- Holds one end of a car's stabiliser link on the side of the front strut.
- The strut's tube is 52 mm across, of weldable steel. The link's M10 stud crosses at right angles to the tube, 54 mm from its axis.
- The link pulls and pushes with up to 2 kN, along the tube. Its ball stands off to one side of the bracket, so the force also twists it.
- The nut needs a flat, hard clamping face at least 22 mm across.
- About 90 mm of the tube's length is free, from 30 mm above the stud downwards.
- Stone chips, water, salt; 100,000 a year.

The force has two effects: it bends the bracket in its own plane, and it twists it. A plate standing edge-on to the tube deals with the first. Its welded edge is 76 mm long and 4 mm thick, so 2 kN x 28 mm over 3,850 mm³ gives only 15 MPa.

Against the twist, the upper edge is bent over into a flange that stands 26 mm from the plate's far face. The bend has an inside radius of one thickness, 4 mm.

To do this job, the flange's end has to follow the tube. The plate's face on the flange's side lies in line with the tube's axis, so a straight end would leave the round tube by 26 - √(26² - 22²) = 12 mm at its free edge. Only the few millimetres beside the bend could be welded, and the plate's thin edge would be left with most of the twist: 20 N m for every 10 mm that the ball stands off. So the flange runs up to 11 mm past the plate's edge, and its end is cut to the tube's radius of 26 mm, which gives it 20 mm of weld. Its tip is rounded, as a sharp one would burn away. The weld lies under the flange, because the tube's free length ends 1 mm above it.

Below the stud the plate narrows to a tail along the tube, which lengthens the weld without carrying the full width down. The 10.5 mm hole lies 21 mm below the bend line, so the nut seats on flat metal and bending doesn't distort the hole.

It is blanked, pierced and bent from S355, welded on, and coated with the clamp face masked from powder.

CAD program (CadQuery, mm):

```python
"""Link bracket.

The welded edge lies on the y axis, which runs up the tube's side, 26 mm from the tube's axis. The bend starts at y = 0, 21 mm above the stud.
"""

import math

import cadquery as cq

LINK_T = 4
LINK_W = 43
LINK_FLANGE = 26
TUBE_D = 52
TOE_L = 12  # before it is cut to the tube's curve
LINK_HOLE = (-28, -21, 10.5)
LINK = [(-LINK_W, 0, 0), (-LINK_W, -43, 4), (-13, -43, 6), (-2, -76, 2), (0, -76, 0), (0, 0, 0)]


def rounded(corners, thickness):
    """A flat plate from its corners (x, y, radius)."""
    plate = cq.Workplane("XY").polyline([c[:2] for c in corners]).close().extrude(thickness)
    for x, y, radius in corners:
        if radius:
            corner = cq.selectors.NearestToPointSelector((x, y, thickness / 2))
            plate = plate.edges("|Z").edges(corner).fillet(radius)
    return plate


def flanged(outline, thickness, length, width, way):
    """A plate with a flange, bent up at a radius of one thickness from its edge on the x axis; way is the side, +y or -y."""
    inner, outer = thickness, 2 * thickness
    s = math.sqrt(0.5)
    flange = (
        cq.Workplane("YZ")
        .moveTo(0, 0)
        .threePointArc((way * outer * s, outer - outer * s), (way * outer, outer))
        .lineTo(way * outer, width)
        .lineTo(way * inner, width)
        .lineTo(way * inner, outer)
        .threePointArc((way * inner * s, outer - inner * s), (0, thickness))
        .close()
        .extrude(-length)
    )
    # only the corner away from the tube is rounded here: at the other one the toe joins on
    return rounded(outline, thickness).union(flange).faces(">Z").edges("<X").fillet(thickness)


def flange_toe():
    """The flange's end, which runs on to the tube and is welded to it. The tube's axis is level with the plate's upper face."""
    tube = cq.Workplane("XZ", origin=(TUBE_D / 2, 0, LINK_T)).circle(TUBE_D / 2).extrude(LINK_W, both=True)
    toe = cq.Workplane("XY", origin=(0, LINK_T, 2 * LINK_T)).box(TOE_L, LINK_T, LINK_FLANGE - 2 * LINK_T, centered=False)
    return toe.edges(">X and >Z").fillet(LINK_T).cut(tube)


bracket = flanged(LINK, LINK_T, LINK_W, LINK_FLANGE, 1).union(flange_toe()).cut(
    cq.Workplane("XY").center(*LINK_HOLE[:2]).circle(LINK_HOLE[2] / 2).extrude(LINK_T)
)

result = bracket
```
